Three loose wires come up the middle of a robot joint and go to plugs on a circuit board. The joint turns their far end by up to a full turn each way, and none of that may reach the plugs.
1. Wires: two of 1.8 mm and one of 2.4 mm, in a triangle 4.4 mm across.
2. They already carry plugs at both ends when this part is fitted.
3. It mounts in a still metal plate, 1.9 mm thick, with a round hole of 16.5 mm on the joint's axis.
4. A turning guard ring with a 6.2 mm bore ends 0.7 mm below the plate. The wires must stay centred in it.
5. The board is 3 mm above the plate.
6. Fitted and removed by hand, with no loose hardware.
7. 3,000 a year.

The plugs are too big for any hole that grips the wires, so the part has to go on from the side. A slit rubber disc does that, and the plate's hole then holds it shut.

The disc is 17.1 mm across for a 16.5 mm hole. Pushing it in takes π × 0.6 = 1.9 mm off its circumference. The slit is 1.2 mm wide, so it closes completely and the rest becomes grip.

The centre hole is 3.6 mm against a bundle of 4.4 mm, so the rubber presses on all three wires. Held on the axis, the bundle clears the turning ring by 0.9 mm all round.

The shape is flat, so a steel-rule die cuts it from 2 mm NBR sheet, the nearest thickness to the plate. It stands only 0.1 mm proud, well clear of the board.

The model, in CadQuery:

```python
"""Tube clamp. Holds the harness in the middle of the turning guard ring, clear of it all round."""

import cadquery as cq

CLAMP, CLAMP_TIGHT, CLAMP_MOUTH = 2, 0.6, 1.2  # rubber plates that slip over the harness by a slit, and are pushed into the drive plate
CLAMP_BORE = 3.6
DRIVE_PLATE_HOLE = 16.5
OUTWARD = (False, True, False)

clamp = (
    cq.Workplane("XY")
    .circle((DRIVE_PLATE_HOLE + CLAMP_TIGHT) / 2)
    .circle(CLAMP_BORE / 2)
    .extrude(CLAMP)
    .cut(cq.Workplane("XY").box(DRIVE_PLATE_HOLE, CLAMP_MOUTH, CLAMP, centered=OUTWARD))
)

result = clamp
```
